Three stacked slides form a vacuum alignment stage, and each needs a moving plate, 600 a year and under 120 g, that runs +13/−14 mm along y between z 6 and z 20 mm, measured from the centre of its slide's underside. Its top takes M6 fixtures on a 25 mm grid or the next slide's base, bolted on a 50 mm square; below hang two ways, M3-tapped at x ±18.5, y ±7.5 and ±22.5, with backs at x ±21 and tops at z 12.5, the +x one pressed inward up to 0.4 mm, and fixed ways pass between at that height. It holds 2 mm spring pins at x ±4.1, y 27.5, a push arm at x −32.5, z 12 (30 N), on M2.5 screws at y 12 and 17, and an M4 lock screw at y 0, z 10.6 through a fixed plate on shims at x 32.5, and bears 1.9 N m payload tilt at 1e-7 mbar.

Stainless steel would weigh about 290 g, so the plate is milled from aluminium 6061-T6: 36.4 cm³ x 2.7 g/cm³ = 98 g. A 42.3 mm wide channel gives the −x way a shoulder and leaves 0.3 mm behind the other. Four M2.5 set screws press that one inward, and its screw holes sit 0.2 mm inward and are 3.6 mm wide so that it can follow. Two pairs of ways, each up to 0.2 mm under its width, can need 0.4 mm. The screws' shanks allow 0.2 + 0.3 = 0.5 mm, and their 5.5 mm heads in 6 mm counterbores 0.2 + 0.25 = 0.45 mm. Holes 0.15 mm inward and 3.4 mm wide, like the other way's, would give only 0.35 mm, 0.05 mm short.

The roof over the ways is 7.5 mm thick: it sinks the M3 heads 3.5 mm, below the load face, and leaves 4 mm under them. Between the ways the channel is 0.3 mm deeper, to clear the fixed pair. The +x flank stops at 32.46 mm, as drawn 0.04 mm clear of the lock plate. Ways under their width bring it up to 0.2 mm nearer, so the plate's shims are picked at assembly to leave 0.04 to 0.09 mm over the whole travel.

Nine M6 threads make the 25 mm grid. The two beside the channel at y 0 have only 5 mm of thread, because the lock screw's hole lies under one of them. The next base covers both without a screw, so 1.5 mm holes vent them.

The model, in CadQuery:

```python
"""Carriage."""

import cadquery as cq

PITCH = {1.6: 0.35, 2: 0.4, 2.5: 0.45, 3: 0.5, 4: 0.7, 6: 1}  # ISO metric coarse
CLEAR = {1.6: 1.8, 2.5: 2.9, 3: 3.4, 4: 4.5, 6: 6.5}
RUN_OUT = 1.6  # pitches of plain hole under a blind thread
SIDE, HEIGHT, CORNER, EDGE = 65, 20, 1, 0.4
HALF = SIDE / 2
BASE_T, GAP = 6, 0.3
SKIRT_Z = BASE_T + GAP
GRID = 25
M3_SQUARE, VENT_D, VENT_X = 32, 1.5, 24
END_PITCH = 3.6
END_SINK = 2.7
CARRIAGE_END_Z = 15.8
LOAD_TAP = 5
STACK_TAP = 7.5
END_TAP = 3.8
FLANK_TAP = 5.2
RAIL_H = 6
RAIL_BACK = 6
ROLL_X, ROLL_Z = 15, 9.5
ROOF_Z = ROLL_Z + RAIL_H / 2
RAIL_HOLE, RAIL_PITCH, RAIL_BORE, RAIL_SINK = 3.5, 15, 6, 3.5  # size 2 ways are tapped M3
PRELOAD_PITCH = 14
PRELOAD_ROOM = 0.3  # behind the rail that the set screws press with 25 N each, for a drag under 1 N
TAKE_UP = 0.2  # that rail's screw holes lie so far inward, as ways come up to 0.2 a pair under their width
TAKE_UP_CLEAR = 3.6  # and are so wide, as the rail must follow by up to 0.4
SPRING_X = 4.1
PIN_Y = 27.5
PIN_HOLE = 2
LOCK_Z = 10.6
LOCK_GAP, LOCK_TAP = 0.04, 7.6  # the spring plate runs this clear of the carriage
AXIS_Z = 12
ARM_SCREW_Y = (12, 17)


def row(pitch, count):
    return [(k - (count - 1) / 2) * pitch for k in range(count)]


def grid(dx, dy, nx=2, ny=2):
    return [(x, y) for x in row(dx, nx) for y in row(dy, ny)]


CARRIAGE_RAIL_SCREWS = grid(2 * (ROLL_X + RAIL_HOLE), RAIL_PITCH, 2, 4)
CARRIAGE_RAIL_HOLES = [(x - TAKE_UP if x > 0 else x, y) for x, y in CARRIAGE_RAIL_SCREWS]
CARRIAGE_PINS = [(x, PIN_Y) for x in (-SPRING_X, SPRING_X)]
VENTS = [(-VENT_X, 0), (VENT_X, 0)]
CARRIAGE_ENDS = [((x, s * HALF, CARRIAGE_END_Z), (0, s, 0), 2, END_TAP)
                 for s in (-1, 1) for x in row(END_PITCH, 3)]  # they also vent the spring pins' holes
CARRIAGE_TAPS = [
    *[((-HALF, y, AXIS_Z), (-1, 0, 0), 2.5, FLANK_TAP) for y in ARM_SCREW_Y],
    *[((HALF - LOCK_GAP, y, ROLL_Z), (1, 0, 0), 2.5, HALF - ROLL_X - RAIL_BACK + 1) for y in row(PRELOAD_PITCH, 4)],
    ((HALF - LOCK_GAP, 0, LOCK_Z), (1, 0, 0), 4, LOCK_TAP)]


def tapped(body, holes, sink=0):
    for mouth, way, size, depth in holes:
        spot = body.copyWorkplane(cq.Workplane(cq.Plane(mouth, normal=way))).pushPoints([(0, 0)])
        body = spot.cskHole(size, sink, 90, depth) if sink else spot.hole(size, depth)
        body = body.pushPoints([(0, 0)]).hole(size - PITCH[size], depth + RUN_OUT * PITCH[size])
    return body


carriage = (
    cq.Workplane("XY", origin=(-LOCK_GAP / 2, 0, SKIRT_Z))
    .rect(SIDE - LOCK_GAP, SIDE)
    .extrude(HEIGHT - SKIRT_Z)
    .edges("|Z").fillet(CORNER)
    .faces(">Z").edges().chamfer(EDGE)
)
channel = cq.Workplane("XY", origin=(PRELOAD_ROOM / 2, 0, 0)).box(
    2 * (ROLL_X + RAIL_BACK) + PRELOAD_ROOM, SIDE, ROOF_Z, centered=(True, True, False))  # rail channel
relief = cq.Workplane("XY").box(
    2 * ROLL_X, SIDE, ROOF_Z + GAP, centered=(True, True, False))  # clears the base's rails
carriage = carriage.cut(channel).cut(relief)

carriage = tapped(carriage, [((x, y, HEIGHT), (0, 0, 1), 6, STACK_TAP if y else LOAD_TAP)
                             for x, y in grid(2 * GRID, GRID, 2, 3)])
carriage = (
    carriage.copyWorkplane(cq.Workplane("XY", origin=(0, 0, HEIGHT)))
    .pushPoints(grid(0, GRID, 1, 3)).hole(6)
    .pushPoints(grid(M3_SQUARE, M3_SQUARE)).hole(3)
    .pushPoints(CARRIAGE_RAIL_HOLES[:4]).cboreHole(CLEAR[3], RAIL_BORE, RAIL_SINK)
    .pushPoints(CARRIAGE_RAIL_HOLES[4:]).cboreHole(TAKE_UP_CLEAR, RAIL_BORE, RAIL_SINK)  # the pressed rail's
    .pushPoints(CARRIAGE_PINS).hole(PIN_HOLE)
    .pushPoints(VENTS).hole(VENT_D)
)
carriage = tapped(carriage, CARRIAGE_TAPS)
carriage = tapped(carriage, CARRIAGE_ENDS, END_SINK)

result = carriage
```
